The lower body of a pool-cleaning robot joins everything else; 20,000 a year, in chlorinated water and sun. Positions in mm are from midway between the wheels at tread level (x across, y rearward, z up):
gear guards screw on at x ±154, at y ±50/z 52, y ±52/z 124 and y ±122/z 140, centred on a 20 mm spigot round the 16 mm drive spindle at y 0, z 85. The upper frame is screwed on from below at x ±134.3, y −80 and 98, z 150; a motor box at x ±100, y −44 and 4, z 47. The frame's skirt and arched deck close on the tub's rim with a gap of 0.1 mm, to shut in the pump's suction. A 122 mm roller turns at y −129, z 51, its support held by screws at x ±9.5, z 117.6. A filter seals round a 150 × 25 intake at y 89, z 48. Two drain doors hang on 3 mm pins at x ±27 and ±107, y 175.5, z 70; three 9 mm rollers turn at x 0 and ±82, y 135, z 16.2. Full of water the robot weighs 120 N, half on each side's tyres at x ±191.

So many side fittings call for an injection moulding with slides, in ASA for the sun. Walls are 2 mm; the sides lean 1° and the front, below its arch, 3°. The floor lies at z 12, which brings the intake close to the dirt. In front the wall arches over the roller and leaves it just over 3 mm behind.

The side load is mild: 60 N acting 37 mm outside the guard's seats makes 2.2 N m. Over the 72 mm between the lower and middle screws that is 31 N, shared by two lower screws. Bosses of 7 mm, thickening toward the wall, carry it.

Screws driven from below need access. Those for the frame lie in channels 11 mm wide, open to the side, and those for the motor box in hollow towers. The intake has a raised collar with a 4 mm land for the seal. Two openings, 90 × 23 mm, drain the tail. Door and roller pins snap into slit lugs, and low fins beyond them stop the pins' ends.

The model, in FreeCAD:

```python
"""Tub."""

import math
import FreeCAD as App
import Part
from FreeCAD import Vector


def tan(degrees):
    return math.tan(math.radians(degrees))


def polar(r, degrees):
    return r * math.cos(math.radians(degrees)), r * math.sin(math.radians(degrees))


WALL = 2
WALL_R, ROOT_R = WALL / 2, WALL / 4  # inside corners between walls, and at the roots of ribs and bosses
DRAFT = 1  # walls, degrees
RIB_DRAFT = 0.65  # ribs, bosses, bores and seats
GAP = 0.4  # between neighbouring mouldings
TIGHT_GAP = 0.1  # between tub and frame, which shut in the pump's suction
BOSS_D, PILOT_D, CLEAR_D = 7, 2.8, 3.9  # for 3.5 mm thread-forming screws
TOWER_D = 14
TOWER_DRAFT = 1.2
SIDES = (-1, 1)
MODULE = 2
PINION_TEETH, WHEEL_TEETH, RING_TEETH, ROLLER_TEETH = 28, 70, 63, 17
SPINDLE_D = 16
TYRE_R = 85
AXLE_Z = TYRE_R
AXLE_Y = MODULE * (PINION_TEETH + WHEEL_TEETH) / 2
ROLLER_REACH = MODULE * (RING_TEETH - ROLLER_TEETH) / 2
ROLLER_Z = 51  # the soft fins and foam rings are drawn free: they reach 7.5 and 10 mm below the tyres, and fold over on the floor
ROLLER_DIP = math.degrees(math.asin((AXLE_Z - ROLLER_Z) / ROLLER_REACH))
ROLLER_Y = -AXLE_Y - polar(ROLLER_REACH, ROLLER_DIP)[0]
GUARD_SEAT_X, GUARD_PILOT_D, GUARD_PILOT_X = 154, 20, 144  # a collar of the tub centres the guard on the pinion's axis
GUARD_SCREWS = [(s * y, z) for s in SIDES for y, z in ((50, 52), (52, 124), (122, 140))]  # y, z
FOAM_R = 61
SUPPORT_LUG_L = 12
SUPPORT_SCREWS = [(s * 9.5, 117.6) for s in SIDES]  # x, z; driven from the front, between brow and fins
FLOOR_Z = 12
TUB_X = 138
BROW_Z = 122
TAIL_R = AXLE_Z - FLOOR_Z
ARCH_R = FOAM_R + 3
ARCH_Z = BROW_Z - ARCH_R
BROW_TAB_X, BROW_TAB_Y, BROW_TAB_W, BROW_TAB_H, BROW_RIB_APART, BROW_RIB_H = 116, -148, 18, 9, 26, 7
FLUTE_X, FLUTE_Z, FLUTE_W = 134.3, 150, 11  # screw channels that a driver reaches past the roller
TOP_SCREWS = [(s * FLUTE_X, y) for s in SIDES for y in (-80, AXLE_Y)]
INTAKE_Y = 89
INTAKE_L = 150
INTAKE_W = 25
INTAKE_CORNER = 5
COLLAR_Z = 48
COLLAR_LAND = 4
DOOR_X = 67
DOOR_W = 100
DOOR_ARC = (19, 48)
DOOR_PIN_Y = 175.5
DOOR_PIN_Z = 70
KNUCKLE_X = 40
KNUCKLE_W = 9
DOOR_PINS = [s * DOOR_X + t * KNUCKLE_X for s in SIDES for t in SIDES]
PIN_D, PIN_L, LUG_T, LUG_MOUTH, PIN_STOP_T = 3, 20, 3, 2.5, 1.4
TAIL_ROLLER_XS = (-82, 0, 82)
TAIL_ROLLER_Y = 135
TAIL_ROLLER_Z = 16.2
TAIL_ROLLER_W = 10
DECK_Z = 186
DECK_R = 420
FRAME_T = 2.1
FRAME_ROWS = [(84, (175, 171, 1.0, 0)), (120, (172, 168.5, 0.98, 0)), (150, (166, 165.6, 0.835, 0)), (190, (165.2, 164.8, 0.825, 0))]
MOUNT_Z = 47
BOX_MOUNTS = [(s * 100, y) for s in SIDES for y in (-44, 4)]


def placed(shape, placement):
    return shape.transformed(placement.toMatrix())


def profile(points, z=0):
    """A flat closed wire through points; a third value rounds that corner."""
    corners = [Vector(p[0], p[1], z) for p in points]
    path = []
    for i, p in enumerate(points):
        corner = corners[i]
        r = p[2] if len(p) > 2 else 0
        if r:
            back = (corners[i - 1] - corner).normalize()
            ahead = (corners[(i + 1) % len(corners)] - corner).normalize()
            half = back.getAngle(ahead) / 2
            reach = r / math.tan(half)
            middle = corner + (back + ahead).normalize() * (r / math.sin(half) - r)
            path.append((corner + back * reach, middle, corner + ahead * reach))
        else:
            path.append((corner,))
    edges = []
    for i, stops in enumerate(path):
        edges.append(Part.LineSegment(path[i - 1][-1], stops[0]).toShape())
        if len(stops) == 3:
            edges.append(Part.Arc(*stops).toShape())
    return Part.Wire(edges)


def plate(points, thickness):
    """A plate whose middle plane is XY."""
    return Part.Face(profile(points, -thickness / 2)).extrude(Vector(0, 0, thickness))


def rectangle(x0, x1, y0, y1, z, r=0):
    return profile([(x0, y0, r), (x1, y0, r), (x1, y1, r), (x0, y1, r)], z)


def slab(x0, x1, y0, y1, z0, z1, r=0, draft=RIB_DRAFT):
    """A block that has these sizes at z0 and narrows toward z1 by its draft."""
    d = abs(z1 - z0) * tan(draft)
    return Part.makeLoft([rectangle(x0, x1, y0, y1, z0, r), rectangle(x0 + d, x1 - d, y0 + d, y1 - d, z1, r and r - d)], True, True)


def post(d, z0, z1, draft=RIB_DRAFT):
    """A round boss or core pin that has the diameter d at z0 and narrows toward z1."""
    end_r = d / 2 - abs(z1 - z0) * tan(draft)
    low_r, high_r = (d / 2, end_r) if z0 < z1 else (end_r, d / 2)
    return Part.makeCone(low_r, high_r, abs(z1 - z0), Vector(0, 0, min(z0, z1)))


def pilot(d, z0, z1):
    """The hole for a thread-forming screw that enters at z0."""
    return post(d + 0.1, z0, z1)


def side(s, y=0, z=0):
    """A place on the left or right: its z points outward and its y up."""
    return App.Placement(Vector(0, y, z), App.Rotation(Vector(0, s, 0), Vector(0, 0, 1), Vector(s, 0, 0), "ZXY"))


def sharp_edges(shape, where=lambda p: True, inside=True):
    """The shape's sharp inside corners, or its outside ones, whose middles pass the test."""
    faces, found = {}, []
    for face in shape.Faces:
        for edge in face.Edges:
            faces.setdefault(edge.hashCode(), []).append((edge, face))
    for pair in faces.values():
        if len(pair) != 2:
            continue
        edge = pair[0][0]
        parameter = edge.getParameterByLength(edge.Length / 2)
        middle = edge.valueAt(parameter)
        if where(middle):
            first, second = [face.normalAt(*face.Surface.parameter(middle)) for _, face in pair]
            along = edge.tangentAt(parameter) * (-1 if edge.Orientation == "Reversed" else 1)
            if math.degrees(first.getAngle(second)) > 40 and (first.cross(second).dot(along) < 0) == inside:
                found.append(edge)
    return found


def under(apex, radius, inset=0):
    """All that lies below an arc along the robot, or below the one that lies inset below it."""
    return Part.makeCylinder(radius - inset, 600, Vector(300, 0, apex - radius), Vector(-1, 0, 0))


def plan(outline, inset, z):
    """Poles round a smooth outline, from its +x side."""
    a, b, k, y0 = outline[0] - inset, outline[1] - inset, outline[2], outline[3]
    poles = [(a, 0), (a, k * b), (k * a, b), (0, b), (-k * a, b), (-a, k * b)]
    poles += [(-x, -y) for x, y in poles]
    return [Vector(x, y + y0, z) for x, y in poles]


def ring(poles):
    """A smooth closed curve, a uniform cubic spline, in four quarters."""
    edges = []
    for i in range(0, 12, 3):
        p, q, r, s, t, u = [poles[(i + j) % 12] for j in range(-1, 5)][:5] + [None]
        curve = Part.BSplineCurve()
        curve.buildFromPolesMultsKnots(
            [(p + q * 4 + r) * (1 / 6), (q * 2 + r) * (1 / 3), r, s, (s + t * 2) * (1 / 3), (s + t * 4 + poles[(i + 4) % 12]) * (1 / 6)],
            [4, 1, 1, 4], [0, 1, 2, 3], False, 3)
        edges.append(curve.toShape())
    return Part.Wire(edges)


def frame_loft(inset):
    return Part.makeLoft([ring(plan(outline, inset, z)) for z, outline in FRAME_ROWS], True, True)


def frame_body(inset):
    """Skirt and deck as a solid, with a round corner between them; above the brow only its sides, where the tub's walls rise."""
    body = frame_loft(inset).common(under(DECK_Z, DECK_R, inset))
    body = body.cut(Part.makeBox(220, 400, 100, Vector(-110, -200, BROW_Z + 8)))
    return body.makeFillet(WALL_R, sharp_edges(body, lambda p: p.z > BROW_Z and abs(p.x) > 111, inside=False))


def tail_point(r, degrees):
    """y and z of a point round the rear axle, so many degrees below it."""
    y, z = polar(r, -degrees)
    return AXLE_Y + y, AXLE_Z + z


def wall_x(z, inset=0):
    return TUB_X - inset + (z - FLOOR_Z) * tan(DRAFT)


def tub_form(inset):
    """The tub as a solid, or the room inside it."""
    floor, arch, tail = FLOOR_Z + inset, ARCH_R + inset, TAIL_R - inset

    def at(y, z, r=0, degrees=0):
        dy, dz = polar(r, degrees)
        return Vector(-150, y + dy, z + dz)

    knee = at(ROLLER_Y, ARCH_Z, arch, 3)
    r = 6 - inset  # between front wall and floor
    bend = (knee.y + (knee.z - floor) * tan(3) + r / tan(46.5), floor + r)
    brow = at(ROLLER_Y, ARCH_Z + arch)
    section = Part.Wire([
        Part.LineSegment(knee, at(*bend, r, 183)).toShape(),
        Part.Arc(at(*bend, r, 183), at(*bend, r, 226.5), at(*bend, r, 270)).toShape(),
        Part.LineSegment(at(*bend, r, 270), at(AXLE_Y, floor)).toShape(),
        Part.Arc(at(AXLE_Y, floor), at(*tail_point(tail, 45)), at(AXLE_Y + tail, AXLE_Z)).toShape(),
        *Part.makePolygon([at(AXLE_Y + tail, AXLE_Z), at(AXLE_Y + tail, 200), at(-180, 200), at(-180, ARCH_Z + arch), brow]).Edges,
        Part.Arc(brow, at(ROLLER_Y, ARCH_Z, arch, 46.5), knee).toShape(),
    ])
    form = Part.Face(section).extrude(Vector(300, 0, 0))
    walls = [Vector(s * wall_x(z, inset), -200, z) for s, z in ((-1, 0), (1, 0), (1, 210), (-1, 210), (-1, 0))]
    form = form.common(Part.Face(Part.makePolygon(walls)).extrude(Vector(0, 400, 0)))
    pits = []
    for x, y in TOP_SCREWS:
        half, r = FLUTE_W / 2 + inset, 4 + inset
        flute = slab(-half + 1, 20, -half, half, FLUTE_Z - WALL + inset, 0, r, -RIB_DRAFT)
        pits.append(placed(flute, App.Placement(Vector(x, y, 0), App.Rotation(Vector(0, 0, 1), 180 if x < 0 else 0))))
    for x, y in BOX_MOUNTS:
        pits.append(post(TOWER_D - 2 * (WALL - inset), MOUNT_Z - WALL + inset, 0, -TOWER_DRAFT).translated(Vector(x, y, 0)))
    # collar round the intake
    pits.append(intake(COLLAR_LAND - WALL + inset, COLLAR_Z - WALL + inset, 0).translated(Vector(0, INTAKE_Y, 0)))
    return form.cut(pits)


def intake(grow, z0, z1, draft=DRAFT):
    """The intake slot, larger by grow at the collar's top, and widening downward."""
    grow += (COLLAR_Z - z0) * tan(draft)
    return slab(-INTAKE_L / 2 - grow, INTAKE_L / 2 + grow, -INTAKE_W / 2 - grow, INTAKE_W / 2 + grow, z0, z1, INTAKE_CORNER + grow, -draft if z1 < z0 else draft)


def pin_lugs(outline, pin, mouth, x, width):
    """Two slit lugs, width apart, into which a pin snaps from the direction mouth; beyond them two low fins stop its ends."""
    place = App.Placement(Vector(pin[0], pin[1], 0), App.Rotation(Vector(0, 0, 1), mouth))
    half = [(-10, 0.5), (0, 0.6), (0, LUG_MOUTH / 2), (2, LUG_MOUTH / 2), (6, LUG_MOUTH)]
    slit = plate([(u, -v) for u, v in half] + half[::-1], 2 * LUG_T)
    seat = Part.makeCylinder(PIN_D / 2, 2 * LUG_T, Vector(0, 0, -LUG_T))
    lug = plate(outline, LUG_T).cut([placed(seat, place), placed(slit, place)])
    low = plate([(-12, -2.8), (0.5, -2), (0.5, 2), (-12, 2.8)], 2 * PIN_STOP_T)
    fin = plate(outline, PIN_STOP_T).common(placed(low, place))
    lugs = []
    for shape, apart in ((lug, width + 2 * GAP + LUG_T), (fin, PIN_L + 2 * GAP + PIN_STOP_T)):
        for s in SIDES:
            lugs += placed(shape.translated(Vector(0, 0, x + s * apart / 2)), side(1)).Solids
    return lugs


def pinion_hole(s):
    return placed(post(SPINDLE_D + 0.6, TUB_X - 2, GUARD_PILOT_X, -DRAFT), side(s, 0, AXLE_Z))


def support_place(x, z, y=ROLLER_Y):
    """On the axis of one of the centre support's screws, z pointing forward."""
    return App.Placement(Vector(x, y, z), App.Rotation(Vector(1, 0, 0), 90))


def drain(s):
    low, high = tail_point(TAIL_R, DOOR_ARC[1] - 4)[1], tail_point(TAIL_R, DOOR_ARC[0] + 3)[1]
    hole = slab(s * DOOR_X - DOOR_W / 2 + 5, s * DOOR_X + DOOR_W / 2 - 5, low, high, -145, -175, 3, -DRAFT)
    return placed(hole, App.Placement(Vector(0, 0, 0), App.Rotation(Vector(1, 0, 0), 90)))


def make_tub():
    door_lug = [tail_point(TAIL_R - 1, 5.5), (DOOR_PIN_Y + 3.5, DOOR_PIN_Z + 4.5, 2), (DOOR_PIN_Y + 3.5, DOOR_PIN_Z - 4.2, 1), tail_point(TAIL_R - 1, 16.5)]
    roller_lug = [tail_point(TAIL_R - 1, 64), (TAIL_ROLLER_Y - 4, TAIL_ROLLER_Z - 3.2, 1), (TAIL_ROLLER_Y + 4, TAIL_ROLLER_Z - 3.2, 1), tail_point(TAIL_R - 1, 52)]
    tub = tub_form(0).cut(tub_form(WALL))
    tub = tub.makeFillet(WALL_R, sharp_edges(tub))
    tub = tub.common(frame_body(FRAME_T + TIGHT_GAP).fuse(Part.makeBox(400, 400, AXLE_Z, Vector(-200, -200, 0))))

    added, holes = [], []
    for s in SIDES:
        added.append(slab(-BROW_TAB_W / 2, BROW_TAB_W / 2, -1.2, 1.2, BROW_Z + 1, BROW_Z - BROW_TAB_H, draft=DRAFT).translated(Vector(s * BROW_TAB_X, BROW_TAB_Y, 0)))
        for t in SIDES:
            rib = slab(-1, 1, -1.2, 6, BROW_Z + 1, BROW_Z - BROW_RIB_H, draft=DRAFT)
            added.append(rib.translated(Vector(s * BROW_TAB_X + t * BROW_RIB_APART / 2, BROW_TAB_Y, 0)))
    for x, z in SUPPORT_SCREWS:  # lugs for the centre support
        lug = placed(Part.makeCylinder((BOSS_D - 0.6) / 2, SUPPORT_LUG_L, Vector(0, 0, -SUPPORT_LUG_L)), support_place(x, z))
        web = Part.makeBox(3, SUPPORT_LUG_L, BROW_Z + 0.5 - z, Vector(x - 1.5, ROLLER_Y, z))
        added.append(lug.fuse(web).removeSplitter())
        holes.append(placed(pilot(PILOT_D, 0, 1 - SUPPORT_LUG_L), support_place(x, z)))
    holes.append(intake(0, COLLAR_Z, COLLAR_Z - WALL).translated(Vector(0, INTAKE_Y, 0)))
    for s in SIDES:
        r, root = GUARD_PILOT_D / 2, wall_x(AXLE_Z, 1)
        collar = Part.makeCone(r + 0.06, r, GUARD_PILOT_X - 0.5 - root, Vector(0, 0, root))
        collar = collar.fuse(Part.makeCone(r, r - 0.5, 0.5, Vector(0, 0, GUARD_PILOT_X - 0.5)))
        added.append(placed(collar, side(s, 0, AXLE_Z)))
        for y, z in GUARD_SCREWS:
            added.append(placed(post(BOSS_D, GUARD_SEAT_X, wall_x(z, 1), -RIB_DRAFT), side(s, y, z)))
            holes.append(placed(pilot(PILOT_D, GUARD_SEAT_X, wall_x(z, 0.2)), side(s, y, z)))
        holes += [pinion_hole(s), drain(s)]
    tub = tub.fuse(added).cut(holes)
    tub = tub.makeFillet(ROOT_R, sharp_edges(tub, lambda p: abs(abs(p.x) - wall_x(p.z)) < 0.1 and abs(p.y) < -ROLLER_Y and p.z < FLUTE_Z - WALL - 1))

    lugs = []
    for x in DOOR_PINS:
        lugs += pin_lugs(door_lug, (DOOR_PIN_Y, DOOR_PIN_Z), 0, x, KNUCKLE_W)
    for x in TAIL_ROLLER_XS:
        lugs += pin_lugs(roller_lug, (TAIL_ROLLER_Y, TAIL_ROLLER_Z), -90, x, TAIL_ROLLER_W)
    tub = tub.fuse(lugs).removeSplitter()
    screws = [(x, y, FLUTE_Z) for x, y in TOP_SCREWS] + [(x, y, MOUNT_Z) for x, y in BOX_MOUNTS]
    return tub.cut([Part.makeCylinder(CLEAR_D / 2, WALL + 1, Vector(x, y, z - WALL - 1)) for x, y, z in screws])


result = make_tub()
Part.show(result)
```
